A transformer's 120 V winding is split: half lies inside the 7200 V winding, half outside. This conductor joins the two halves in series across the end of the high-voltage winding. Datum: the coil's centre, z up, front at -y. The lead's centreline lies at x = 18.

- Current: 83.3 A continuous, in oil.
- It starts on the inner half's last turn, an aluminium strip 160 × 0.7 mm, whose outer face is at y = -97, z = -80 to 80.
- An oil duct 6 mm wide lies in front of that face and must stay partly open. A duct stick ends 14 mm to one side of the lead's centreline.
- The high-voltage winding ends at z = 72, under a board collar that reaches z = 87.
- It ends on the outer half's start lead, 20 mm wide, whose inner face is at y = -160 and whose top is at z = 125.
- Earthed steel reaches out to y = -76 from z = 90 up, to y = -105 from z = 140 up, and to y = -145 from z = 151 up.
- Both joints are permanent.
- Make 3,000 a year.

Both ends meet aluminium and are never undone, so the lead is aluminium too and is TIG-welded at each end. Copper would not fuse soundly to the strip. It is laser-cut from 3 mm sheet and bent twice, and stays bare.

A section of 20 × 3 mm carries 83.3 / 60 = 1.4 A/mm². Being flat, it takes only half of the 6 mm duct and leaves 3 mm for oil. It also passes the duct stick with 4 mm to spare.

The long leg runs down the full 160 mm of the winding strip. Current is then collected over the strip's whole width and not at one corner.

Above the coil the lead turns outward, with its underside at z = 102.5. That puts 15 mm of collar and 15.5 mm of oil between it and the end of the high-voltage winding. It then turns up again to z = 125, flat against the start lead and level with its top, where a torch can reach both edges. The bends are 4 mm inside.

The part in OpenSCAD (millimetres):

```openscad
// Series lead. It crosses the HV winding from the inner half of the LV winding, and is welded to the start of the outer half.
// y and z count from the coil's centre; x = 0 is the lead's own centreline, which lies at x = 18 in the coil.

$fn = 96;

LV_STRIP = [160, 0.7];
CORE_BUILD = 30;
CORE_STRIP = 140;
PACKER_T = 4;
DUCT = 6;
FORMER_T = 2;
LV_BUILD = 15;
BARRIER_T = 4;
HV_BUILD = 46;
LEAD_W = 20;
LEAD_T = 3;
LEAD_BEND = 5.5;
LEAD_Z = 104;
SERIES_TOP = 125;
FORMER = [CORE_BUILD + 1, CORE_STRIP / 2 + PACKER_T, FORMER_T];

function over(layer, build, duct = 0) =
    [layer[0] + layer[2], layer[1] + layer[2] + duct, build];

INNER_LV = over(FORMER, LV_BUILD, DUCT);
INNER_BARRIER = over(INNER_LV, BARRIER_T, DUCT);
HV_LAYER = over(INNER_BARRIER, HV_BUILD);
OUTER_BARRIER = over(HV_LAYER, BARRIER_T);
OUTER_LV = over(OUTER_BARRIER, LV_BUILD, DUCT);

inner = -INNER_LV[1] - LV_BUILD - LEAD_T / 2;
outer = 1.5 * LEAD_T - OUTER_LV[1];

// Points on an arc about centre, from angle a to angle b.
function arc(centre, r, a, b, steps = $fn / 4) =
    [for (i = [0 : steps]) let (t = a + (b - a) * i / steps)
        centre + r * [cos(t), sin(t)]];

// The section of the bent sheet; LEAD_BEND is the radius of its middle line.
module strip() {
    half = LEAD_T / 2;
    lower = [inner - LEAD_BEND, LEAD_Z - LEAD_BEND];
    upper = [outer + LEAD_BEND, LEAD_Z + LEAD_BEND];
    polygon(concat(
        [[inner + half, -LV_STRIP[0] / 2]],
        arc(lower, LEAD_BEND + half, 0, 90),
        arc(upper, LEAD_BEND - half, 270, 180),
        [[outer + half, SERIES_TOP], [outer - half, SERIES_TOP]],
        arc(upper, LEAD_BEND + half, 180, 270),
        arc(lower, LEAD_BEND - half, 90, 0),
        [[inner - half, -LV_STRIP[0] / 2]]
    ));
}

module lead() {
    rotate([90, 0, 90])
        linear_extrude(height = LEAD_W, center = true)
            strip();
}

lead();
```
